This cover goes over a walking robot's computer and power board, and carries its cameras, charging socket and main switch. Ten a year, for use in snow. Datum: trunk's front face, centre line, height of the lower fixings; mm.

Fixings are M4 threads in the trunk's flanks, 114 apart, 13 behind the face, at heights 0 and 150. The board (104 by 74, centred at 30) and computer (92 by 72, at 108, 25 W) have leads that bow 90 forward. More leads, up to 5 thick, come up from below in eight rows 13 apart and are plugged in first. Just above the computer, centred at 154, the trunk's face has a cable window of 76 by 18. The load carrier on top of the trunk passes at height 203.

Two depth cameras, 56 by 32 and 18 deep, look level and 45° down. A stereo camera looks ahead through 10 mm eyes 38 apart. All three have screw ears with holes 72 apart. The socket needs a 17 mm hole; the switch, 19 by 12.7, snaps into a thin wall.

Three cameras at set angles, ears, bosses and vents in one shell would need a complex mould. For ten a year I print it in PA12 with 2.5 mm walls.

The side view follows the cameras. The lower front slopes at 45°, so the ground camera sits flat in it. The face above leans back, and a hood of 88 by 42 mm stands out of it to hold the other depth camera level. The stereo camera looks out of an upright face set back under a brow, which keeps falling snow off its eyes. The box reaches 120 mm forward, clear of the leads, and ends 3 mm under the load carrier.

It is 120 mm wide, so 3 mm ears slip over the trunk's flanks to the four screws. Eight slots in the floor are open to the rear. The box slides on over leads that are already plugged in, and the slots are only 7 mm wide, to keep fingers out. Five vents on each flank let cool air in. They end at height 74, where the computer begins, so its warm air leaves above it, through the trunk's cable window.

A rear wall above the trunk keeps melt water from running down the trunk's face to the live power board. It runs into both flanks and follows the bevelled top edges; a plain rectangle that clears those bevels would stop 3 mm short of each flank, and let water in there. The wall's foot stays 1 mm above the trunk's top, so that the box slides on freely. When the box is on, butyl tape 30 mm wide seals this gap, half on the wall and half on the trunk's top, with its ends turned 15 mm down the trunk's flanks. Each time the box comes off, the tape is stripped and new tape laid on dry, clean faces.

The model, in FreeCAD:

```python
"""Chest box. Covers the computer and the power board, and carries the cameras, the main switch and the charging socket.

The origin is on the floor under the trunk's middle, with y to the rear and z up.
The trunk's front face is at y = -64, and the lower fixings are at z = 850."""

import FreeCAD as App
import Part
from FreeCAD import Vector

CLEARANCE = {2.5: 2.9, 2.9: 3.4, 3: 3.4, 4: 4.5, 5: 5.5, 6: 6.6, 8: 9, 10: 10.5}


def plane(origin, across, normal):
    """The placement with its x along across and its z along normal."""
    return App.Placement(origin, App.Rotation(across, normal.cross(across), normal, "ZXY"))


def offset(face, distance):
    """The same plane, moved along its z."""
    return face * App.Placement(Vector(0, 0, distance), App.Rotation())


TRUNK_W, TRUNK_D, TRUNK_TOP, FRAME = 114, 118, 1028, 5
FRAME_Y = TRUNK_D / 2 + FRAME
BOX_W, BOX_WALL, BOX_EDGE = 120, 2.5, 7
BOX_SIDE = [(-142, 834), (-184, 876), (-150, 972), (-110, 984), (-110, 1016), (-140, 1034), (-140, 1050)]  # y, z
BOX_RIB, BOX_NOTCH = (4, 130, 2, (84, 925)), (7, 52, 13, 8)  # wide, long, high, place; wide, deep, pitch and number of the notches for the leads
HOOD, HOOD_AT = (88, 42, 6), (-170, 938)  # it stands out of the sloping front, and holds its camera level
INLET_AT, INLET_D, SWITCH_AT, SWITCH = (-126, 948), 17, (-90, 1018), (19, 12.7)  # the charging socket and the main switch
EAR_Y, BOX_EARS, SHROUD_EARS = 51, (850, 1005), (896, 1000)
HOOP_Z = 1072
SIDE_FACE = plane(Vector(TRUNK_W / 2, 0, 0), Vector(0, 1, 0), Vector(1, 0, 0))
OTHER_FACE = plane(Vector(-TRUNK_W / 2, 0, 0), Vector(0, -1, 0), Vector(-1, 0, 0))


def box_face(k, along):
    """The chest box's inner wall between two corners of its side, that far along; z points into the box."""
    (y0, z0), (y1, z1) = BOX_SIDE[k], BOX_SIDE[k + 1]
    up = Vector(0, y1 - y0, z1 - z0).normalize()
    across = Vector(-1, 0, 0)
    return offset(plane(Vector(0, y0, z0) + up * along, across, across.cross(up)), BOX_WALL)


DEPTH_FACES = (offset(plane(Vector(0, *HOOD_AT), Vector(-1, 0, 0), Vector(0, 1, 0)), BOX_WALL), box_face(0, 30))
DEPTH_CAMERA = (56, 32, 18)
STEREO_FACE = box_face(3, 16)
STEREO_EYES = 38
DEPTH_BOLTS = [(-36, 0), (36, 0)]  # in the camera's frame


def bosses(face, spots, d, height):
    way = face.Rotation.multVec(Vector(0, 0, 1))
    return [Part.makeCylinder(d / 2, height, face.multVec(Vector(x, y, 0)), way) for x, y in spots]


def holes(face, spots, d, depth):
    way = face.Rotation.multVec(Vector(0, 0, -1))
    return [Part.makeCylinder(d / 2, depth, face.multVec(Vector(x, y, 0)), way) for x, y in spots]


def rounded(face, w, h, r, height, at=(0, 0)):
    """A plate with round corners that stands on the plane."""
    plate = Part.makeBox(w, h, height, Vector(at[0] - w / 2, at[1] - h / 2, 0))
    plate = plate.makeFillet(r, [e for e in plate.Edges if abs(e.CenterOfMass.z - height / 2) < 1e-6])
    plate.Placement = face
    return plate


def box_body(inset):
    half = BOX_W / 2 - inset
    side = [(0, BOX_SIDE[0][1]), *BOX_SIDE, (0, BOX_SIDE[-1][1])]
    profile = Part.Face(Part.makePolygon([Vector(-half, y, z) for y, z in [*side, side[0]]]))
    if inset:
        profile = profile.makeOffset2D(-inset, 2).Faces[0]
    body = profile.extrude(Vector(2 * half, 0, 0))
    edges = [e for e in body.Edges if abs(abs(e.CenterOfMass.x) - half) < 1e-6]
    return body.makeChamfer(BOX_EDGE - 0.6 * inset, edges)


BOX_BOLTS, BOX_GRIP = [(-EAR_Y, z) for z in (BOX_EARS[0], SHROUD_EARS[1])], (BOX_W - TRUNK_W) / 2

(w, h, r), front, flank = HOOD, DEPTH_FACES[0], offset(SIDE_FACE, BOX_GRIP)
box = box_body(0).fuse(rounded(offset(front, -BOX_WALL), w, h, r, h / 2))
box = box.cut(box_body(BOX_WALL))
box = box.cut(rounded(front, w - 2 * BOX_WALL, h - 2 * BOX_WALL, r - BOX_WALL, h / 2))
box = box.cut(Part.makeBox(2 * BOX_W, FRAME_Y + 0.3, HOOP_Z, Vector(-BOX_W, -FRAME_Y - 0.3, 0)))

# The rear wall runs into the flanks, the roof and the bevels between them; butyl tape seals its foot to the trunk's top
end, foot, top = (BOX_W - BOX_WALL) / 2, TRUNK_TOP + 1, BOX_SIDE[-1][1] - BOX_WALL / 2
wall = [(-end, foot), (end, foot), (end, top - BOX_EDGE), (end - BOX_EDGE, top), (BOX_EDGE - end, top), (-end, top - BOX_EDGE), (-end, foot)]
wall = Part.Face(Part.makePolygon([Vector(x, -FRAME_Y - 0.3, z) for x, z in wall]))
added = [wall.extrude(Vector(0, -BOX_WALL, 0))]
cuts = []

for face, way in ((SIDE_FACE, -1), (OTHER_FACE, 1)):
    spots = [(-y * way, z) for y, z in BOX_BOLTS]
    for y, z in spots:  # ears on the side plates
        added.append(rounded(face, 28, 14, 6, BOX_GRIP, (y + 7 * way, z)))
    cuts += holes(offset(face, BOX_GRIP), spots, CLEARANCE[4], BOX_GRIP)
    for k in range(5):  # vents
        cuts.append(rounded(face, 36, 3, 1.4, BOX_GRIP, (118 * way, 886 + 9 * k)))
    added.append(rounded(offset(face, BOX_GRIP), *BOX_RIB[:2], 1.9, BOX_RIB[2], (BOX_RIB[3][0] * way, BOX_RIB[3][1])))

for face in (*DEPTH_FACES, STEREO_FACE):
    added += bosses(offset(face, -0.5), DEPTH_BOLTS, 8, 6.5)
    cuts += holes(offset(face, 6), DEPTH_BOLTS, 2.3, 7.2)
for face in DEPTH_FACES:
    cuts.append(rounded(offset(face, -BOX_WALL), DEPTH_CAMERA[0] + 0.6, DEPTH_CAMERA[1] + 0.6, 5, BOX_WALL))
cuts += holes(STEREO_FACE, [(-STEREO_EYES / 2, 0), (STEREO_EYES / 2, 0)], 10.6, BOX_WALL)
cuts += holes(flank, [INLET_AT], INLET_D + 0.4, BOX_WALL)
cuts.append(rounded(offset(flank, -BOX_WALL), SWITCH[0] + 0.3, SWITCH[1] + 0.3, 0.1, BOX_WALL, SWITCH_AT))
wide, deep, pitch, count = BOX_NOTCH  # open to the rear: the box slides over the leads, and no finger enters
floor = App.Placement(Vector(0, 0, BOX_SIDE[0][1]), App.Rotation())
for k in range(count):
    cuts.append(rounded(floor, wide, 2 * deep, 3, BOX_WALL + 1, (pitch * (k - (count - 1) / 2), -FRAME_Y)))

result = box.multiFuse(added).removeSplitter().cut(cuts)
Part.show(result)
```
